The beam of one folding arm on a spraying drone. It carries a rotor, its controller and a spray head; leads and a hose run inside.

- Datum: hinge face, x outward along the arm, angles from the top.
- Inner end: bonded over a spigot from x = 17 to 81, turned to suit the bore, with a 5 mm fillet at its shoulder. Two M4 screws at x = 66, one 12° to the right of the top looking outward, one opposite.
- Clamps bored 40 mm: spray head at 443, 52 mm long; controller at 527, 48 mm long; motor at 652, 64 mm long.
- Openings: hose grommet for an 18 mm hole, underneath at 481; lead liner 21.8 mm, on top at 527; locating peg 11.9 mm, underneath at 671, also a lead's way out.
- A lamp closes the outer end, beyond the motor clamp.
- Load: 217 N up at 652.
- Chemical mist; 2,000 a year.

Bending governs. The clamps set 40 mm outside, so I choose the wall: 1.5 mm of 6061-T6, a stock tube that is sawn, drilled in a jig and anodised.

At the two small screw holes, if the spigot took nothing, 217 × 586 / 1,465 mm³ = 87 MPa. The hole edge could see about 230 MPa, under the yield of about 275; the bonded spigot lowers that. At full thrust the free length bends by 217 × 571³ / (3 × 69,000 × 33,700) = 5.8 mm at the motor.

The large openings lie far out, where the moment is small: 37 N m at the hose hole, against 127 at the screws.

The tube runs from x = 21, clear of the spigot's fillet, to 688, just past the motor clamp. The screw holes are 4.1 mm and the peg's hole 12 mm, both close fits, because together they keep the motor upright. It weighs about 0.33 kg.

The model, in CadQuery:

```python
"""Right rear tube."""

import cadquery as cq

TUBE_D, TUBE_WALL = 40, 1.5
SIDE_REACH = 652
END_REACH = 462
SIDE_ROLL, END_ROLL = 12, -55  # the hinge pins lean, so that the front arms fold over the rear ones and the end arms fold down
TUBE_START, TUBE_PAST, LEAD_HOLE_D, HOSE_HOLE_D, ANTENNA_HOLE_D = 21, 36, 22, 18, 12  # the holes for leads and hose
ANTENNA_AT = 345
HOSE_HOLE_AT = 481
LOOP_HOLE_AT = 19
LOOP_HOLE_D = 12
CATCH_AT = 66
FITTED_HOLE_D = 4.1
ESC_AT = -125


def post(x, y, z0, z1, d):
    """An upright boss or hole, d across."""
    return cq.Workplane("XY", origin=(x, y, z0)).circle(d / 2).extrude(z1 - z0)


ROLLS = (END_ROLL, SIDE_ROLL, 180 + SIDE_ROLL, END_ROLL, -SIDE_ROLL, 180 - SIDE_ROLL)
END = (0, 3)
FRONT = (1, 5)
REAR = (2, 4)
REACHES = [END_REACH if k in END else SIDE_REACH for k in range(6)]


def tube_holes(k):
    """Place along arm k, angle from the top and diameter of each hole in its tube."""
    holes = [(CATCH_AT, ROLLS[k], FITTED_HOLE_D), (CATCH_AT, ROLLS[k] + 180, FITTED_HOLE_D), (REACHES[k] + ESC_AT, 0, LEAD_HOLE_D), (REACHES[k] + LOOP_HOLE_AT, 180, LOOP_HOLE_D)]
    return holes + [(ANTENNA_AT, 180, ANTENNA_HOLE_D)] * (k in FRONT) + [(HOSE_HOLE_AT, 180, HOSE_HOLE_D)] * (k in REAR)


k = REAR[0]

tube = (
    cq.Workplane("YZ")
    .workplane(offset=TUBE_START)
    .circle(TUBE_D / 2)
    .circle(TUBE_D / 2 - TUBE_WALL)
    .extrude(REACHES[k] + TUBE_PAST - TUBE_START)
)
for x, angle, d in tube_holes(k):
    tube = tube.cut(post(x, 0, 5, TUBE_D, d).rotate((0, 0, 0), (1, 0, 0), angle))

result = tube
```
